- Carries the pin of a belt's idler pulley and slides to tension the belt. Yearly need: 120.
- Datum: the pin's axis in its working setting, on the floor of a pocket in the base; y points rearward.
- Pocket: 4.5 mm deep, end walls at x = -44.2 and 7.2, front and rear walls at y = -13.5 and 17.5, corner radius 3.5.
- M4 threads in the floor at x = -37 and -24, y = 0, for clamping.
- Travel: 2 mm forward, 6 mm rearward.
- Pin: M4 stud with an 8 mm collar.
- Pulley: 36 mm across, underside 6.5 mm above the floor.
- An M3 jack screw at x = -24, 10 mm above the floor, pushes forward from the rear.
- Belt pull: rearward, 12.5 mm above the floor, 54 N at rest and 75 N at peak.
- Clean room; no loose coating where it slides.

The belt pulls on the pin, but the clamps must stand clear of the pulley. So the plate reaches sideways, 51 mm long and 20 wide. The pocket's end walls guide it with 0.2 mm of play each.

It is 6 mm thick, which leaves 0.5 mm under the pulley and gives the pin's M4 thread its full depth. The pin is a cantilever, so I choose stainless 303 for that thread. The steel is passivated, with no coating to rub off.

Two slots, each with 8 mm between its end centres, give the travel of 2 forward and 6 back. Once clamped, friction holds it, most of all at the screw nearer the pin: 75 × 37/13 = 213 N.

A lug 8 mm wide and 3 thick rises 7 mm at the rear edge, in line with the jack screw. It is milled in one piece with the plate. It starts 7 mm behind the pin's axis, so a 9 mm washer still clears it at full forward travel.

CAD program (build123d, mm):

```python
"""Idler plate. Origin: underside, on the pin's axis."""

from build123d import *

CLEAR = {2: 2.4, 2.5: 2.9, 3: 3.4, 4: 4.5}
IDLER_PLATE_X, IDLER_PLATE_W, IDLER_PLATE_T, IDLER_PLATE_R = (-44, 7), 20, 6, 2
IDLER_SCREWS, IDLER_TRAVEL = (-37, -24), (-2, 6)  # forward to take the belt up, back to lay it over the flanges
JACK_X = -24
LUG_W, LUG_T, LUG_H = 8, 3, 7


def patch(u, v, radius=0, mode=Mode.ADD):
    """A rectangle between the limits u and v."""
    with Locations((sum(u) / 2, sum(v) / 2)):
        if radius:
            RectangleRounded(abs(u[1] - u[0]), abs(v[1] - v[0]), radius, mode=mode)
        else:
            Rectangle(abs(u[1] - u[0]), abs(v[1] - v[0]), mode=mode)


def slab(x, y, z, mode=Mode.ADD):
    """A box between the limits x, y and z."""
    with Locations((sum(x) / 2, sum(y) / 2, sum(z) / 2)):
        Box(abs(x[1] - x[0]), abs(y[1] - y[0]), abs(z[1] - z[0]), mode=mode)


def span(width, middle=0):
    return middle - width / 2, middle + width / 2


IDLER_SHIFT, IDLER_ADJUST = sum(IDLER_TRAVEL) / 2, IDLER_TRAVEL[1] - IDLER_TRAVEL[0]


def idler_slots():
    with BuildSketch() as slots:
        with Locations([(x, -IDLER_SHIFT) for x in IDLER_SCREWS]):
            SlotCenterToCenter(IDLER_ADJUST, CLEAR[4], rotation=90)
    return slots.sketch


rear, slots = IDLER_PLATE_W / 2, idler_slots()
with BuildPart() as plate:
    with BuildSketch():
        patch(IDLER_PLATE_X, span(IDLER_PLATE_W), IDLER_PLATE_R)
        Circle(4 / 2, mode=Mode.SUBTRACT)  # M4 for the pin
        add(slots, mode=Mode.SUBTRACT)
    extrude(amount=IDLER_PLATE_T)
    slab(span(LUG_W, JACK_X), (rear - LUG_T, rear), (IDLER_PLATE_T, IDLER_PLATE_T + LUG_H))  # the jack screw bears on this lug

result = plate.part
```
